Please design the sheet for a motor's stationary core. The core is 38 mm long, and we need 760,000 sheets a year.

Dimensions are from the motor's axis; 0° is the middle of a slot.
- Outside it, twenty magnet poles turn at 300 rpm, with their faces at radius 40.5.
- Inside is a carrier 38.92 across, with a groove 4.2 wide down to radius 18, at 135°.
- Eighteen coils of 16 turns, 1.2 mm wire in two layers, go round the teeth over a 0.25 mm lining. Each tooth carries 0.35 mWb.
- Three sensors, 4.1 wide and 1.6 thick, stand in slot mouths at -60, 0 and 60°, centred at radius 39.1.
- End pieces locate by nine pegs of 1.8 mm at radius 22, the first at 30°, then every 40°.

Peak torque on the stack is 10 N m. Cogging should be low.

Twenty poles at 300 rpm make only 50 Hz, so 0.5 mm M400-50A sheet is thin enough. At this number a progressive die stamps it from strip coated with bonding varnish.

The outside is 80 mm, for a gap of 0.5 mm to the magnets. Teeth are 5.4 mm wide with parallel sides: 0.35 mWb over 5.4 x 38 mm is 1.7 T. Slots run from radius 23.7 to 37.8 and widen outward, where the second layer of wire needs the room.

All eighteen mouths are 5 mm wide. Three of them must pass a 4.1 mm sensor, and widening only those three would upset the even spacing that keeps cogging low.

A tab 4 mm wide and 1.2 mm high enters the carrier's groove, and sets the angle of every sheet. The 2 mm peg holes lie under every second tooth, where the flux divides and the back iron is widest.

The model, in CadQuery:

```python
"""Lamination."""

from math import cos, radians, tan
import cadquery as cq

KEY_CLOCK = 225
STATOR_D, STATOR_BORE, STATOR_CLOCK = 80, 39, 90
SHEET = 0.5
TEETH, TOOTH_W = 18, 5.4
TOOTH_PITCH = 360 / TEETH
SLOT_ROOT_R, TIP_ROOT_R, TIP_R = 23.7, 37.8, 39
MOUTH_W, SLOT_CORNER = 5, 0.5  # all mouths alike: wide enough for a Hall sensor, and at a minimum of cogging
TAB_W, TAB_H = 4, 1.2
PEGS = 9
PEG_R = 22
PEG_HOLE = 2
PEG_CLOCK = 1.5 * TOOTH_PITCH


def slot_half_width(r):
    """Between two parallel-sided teeth, at r along the slot's middle line."""
    half = radians(TOOTH_PITCH / 2)
    return r * tan(half) - TOOTH_W / 2 / cos(half)


def slot_outline():
    """One slot on the X axis, as corners (x, y, radius)."""
    root, tip = slot_half_width(SLOT_ROOT_R), slot_half_width(TIP_ROOT_R)
    half = [(SLOT_ROOT_R, root, SLOT_CORNER), (TIP_ROOT_R, tip, SLOT_CORNER), (TIP_R, MOUTH_W / 2, 0.25), (STATOR_D / 2 + 1, MOUTH_W / 2, 0.25)]
    return [(x, -y, r) for x, y, r in half] + half[::-1]


def rounded_polygon(corners):
    body = cq.Workplane("XY").polyline([c[:2] for c in corners]).close().extrude(SHEET)
    for x, y, radius in corners:
        corner = cq.selectors.NearestToPointSelector((x, y, SHEET / 2))
        body = body.edges("|Z").edges(corner).fillet(radius)
    return body


slot = rounded_polygon(slot_outline())
slots = cq.Workplane("XY").polarArray(0, 0, 360, TEETH).eachpoint(slot.val())

tab = (
    cq.Workplane("XY")
    .box(2 * TAB_H, TAB_W, SHEET, centered=(True, True, False))
    .edges("|Z")
    .fillet(SLOT_CORNER)
    .translate((STATOR_BORE / 2, 0, 0))
    .rotate((0, 0, 0), (0, 0, 1), KEY_CLOCK - STATOR_CLOCK)
)

lamination = (
    cq.Workplane("XY")
    .circle(STATOR_D / 2)
    .circle(STATOR_BORE / 2)
    .extrude(SHEET)
    .union(tab)
    .cut(slots)
)

pegs = (
    cq.Workplane("XY")
    .polarArray(PEG_R, PEG_CLOCK, 360, PEGS)
    .circle(PEG_HOLE / 2)
    .extrude(SHEET)
)

result = lamination.cut(pegs)
```
